Each of a gripper's four jaws, set 90° apart, carries a customer's finger and slides 8 mm radially in an anodised aluminium T-slot. Depths count from the head's front face: the slot's neck is 10 mm wide to 7 mm deep, its foot 16.5 mm wide to 14 mm. At mid-stroke the finger's two M5 screws stand at radii 19.5 and 33.5 mm, with a 4 mm cross key between them, and the finger seats ahead of the head. A lever tip 6.9 mm in diameter and 5.9 mm thick drives the jaw from behind at radius 23.5 mm, its centre 11.2 to 12.6 mm deep. The load is up to 266 N. Closed, the four must not touch. It runs greased and dry of coolant; 1,200 are needed yearly.

The lever tip and the slot both rub this piece, so it is 42CrMo4, milled on a carrier, induction hardened at the foot and ground to suit its slot.

The neck is 9.97 mm wide and the foot 6.97 mm high, each with 0.03 mm play. The foot is 15.5 mm wide and stays clear sideways. Small undercuts at the neck's root let the grinding wheel run out.

The jaw is 30 mm long. Its inner end is mitred at 45° to a 7 mm nose, which leaves 1.4 mm between neighbours when closed.

Two pads, 10 mm long and 4.5 mm proud of the head, seat the finger on either side of the 4 mm key groove.

Underneath, a 7 mm cross slot, 7.5 mm deep, takes the lever's tip and lets it rise and fall as it swings. The M5 threads are 7 mm deep and their 4.2 mm holes 8.2 mm, drawn flat-bottomed. A 118° drill point reaches 1.3 mm deeper, so 1.8 mm of steel remains between the inner drilled hole and the rounded corner of the slot's ceiling.

The model, in CadQuery:

```python
"""Jaw. X points outward; x = 0 is the jaw's middle, at radius 23.5 mm at mid-stroke; z = 0 is level with the head's face."""

import cadquery as cq

GUIDE_PLAY = 0.03  # play of the jaw's neck and foot, ground to suit the anodised slot
EDGE = 0.3  # broken edge
PITCH = {2.5: 0.45, 5: 0.8, 6: 1}
NECK_W = 10
NECK_DEPTH = 7
TEE_DEPTH = 14
JAW_R = (8.5, 38.5)
FOOT_W = 15.5
PAD_H = 4.5
PAD_L = 10
KEY_W = 4
KEY_DEPTH = 3.5
NOSE_DEPTH = 2.5
NOSE_W = 7
NOSE_CHAMFER = 0.8
END_CHAMFER = 0.5  # upright corners of the outer end
UNDERCUT = (0.4, 1)  # grinding relief between neck and foot: depth, height
JAW_FILLET = 0.5  # roots of the cross cuts, against cracks
FINGER_SCREW = 5
FINGER_SINK_D = 5.4
FINGER_THREAD_L = 7
JAW_SLOT_DEPTH = 7.5  # cross slot for the lever's tip
JAW_TIP_D = 7
JAW_L = JAW_R[1] - JAW_R[0]
JAW_W = NECK_W - GUIDE_PLAY
JAW_SHOULDER = -NECK_DEPTH - GUIDE_PLAY
KEY_X = JAW_L / 2 - PAD_L - KEY_W / 2
PAD_START = KEY_X - KEY_W / 2 - PAD_L
FINGER_HOLES = [(KEY_X + side * (PAD_L + KEY_W) / 2, 0) for side in (-1, 1)]
UP = (True, True, False)


def drill_depth(size, thread_l):
    """A blind tapped hole is drilled 1.5 pitches past its thread."""
    return thread_l + 1.5 * PITCH[size]


MITRE_END = -JAW_L / 2 + (FOOT_W - NOSE_W) / 2
JAW_PLAN = [
    (-JAW_L / 2, -NOSE_W / 2), (MITRE_END, -FOOT_W / 2), (JAW_L / 2, -FOOT_W / 2),
    (JAW_L / 2, FOOT_W / 2), (MITRE_END, FOOT_W / 2), (-JAW_L / 2, NOSE_W / 2),
]
TEE_HALF = [
    (FOOT_W / 2, -TEE_DEPTH), (FOOT_W / 2, JAW_SHOULDER),
    (JAW_W / 2 - UNDERCUT[0], JAW_SHOULDER), (JAW_W / 2 - UNDERCUT[0], JAW_SHOULDER + UNDERCUT[1]),
    (JAW_W / 2, JAW_SHOULDER + UNDERCUT[1]), (JAW_W / 2, PAD_H),
]

tee = (
    cq.Workplane("YZ")
    .polyline(TEE_HALF + [(-y, z) for y, z in reversed(TEE_HALF)])
    .close()
    .extrude(JAW_L / 2, both=True)
)
# the outer end's corners
end_corners = (
    cq.Workplane("XY", origin=(0, 0, JAW_SHOULDER))
    .pushPoints([(JAW_L / 2, -JAW_W / 2), (JAW_L / 2, JAW_W / 2)])
    .polygon(4, 2 * END_CHAMFER)
    .extrude(TEE_DEPTH)
)
nose_step = cq.Workplane("XY", origin=(PAD_START - JAW_L, 0, -NOSE_DEPTH)).box(
    JAW_L, FOOT_W, TEE_DEPTH, centered=(False, True, False)
)
# the finger's key groove
key_groove = cq.Workplane("XY", origin=(KEY_X, 0, PAD_H - KEY_DEPTH)).box(KEY_W, FOOT_W, KEY_DEPTH, centered=UP)
tip_slot = cq.Workplane("XY", origin=(0, 0, -TEE_DEPTH)).box(JAW_TIP_D, FOOT_W, JAW_SLOT_DEPTH, centered=UP)

jaw = (
    cq.Workplane("XY", origin=(0, 0, -TEE_DEPTH))  # mitred, so that four noses can meet
    .polyline(JAW_PLAN)
    .close()
    .extrude(TEE_DEPTH + PAD_H)
    .intersect(tee)
    .cut(end_corners)
    .cut(nose_step)
    .cut(key_groove)
    .cut(tip_slot)
)

floors = (-NOSE_DEPTH, PAD_H - KEY_DEPTH, JAW_SLOT_DEPTH - TEE_DEPTH)
jaw = (
    jaw.edges("|Y")
    .filter(lambda e: round(e.Center().z, 3) in floors and e.Center().x > MITRE_END)
    .fillet(JAW_FILLET)
)
jaw = jaw.faces("<Z").edges("|Y").filter(lambda e: abs(e.Center().x) < JAW_TIP_D).chamfer(EDGE)
jaw = jaw.faces("<X").edges(">Z").chamfer(NOSE_CHAMFER)

jaw = (
    jaw.copyWorkplane(cq.Workplane("XY", origin=(0, 0, PAD_H)))
    .pushPoints(FINGER_HOLES)
    .hole(FINGER_SCREW - PITCH[FINGER_SCREW], drill_depth(FINGER_SCREW, FINGER_THREAD_L))
    .pushPoints(FINGER_HOLES)
    .cskHole(FINGER_SCREW, FINGER_SINK_D, 90, FINGER_THREAD_L)
)

result = jaw
```
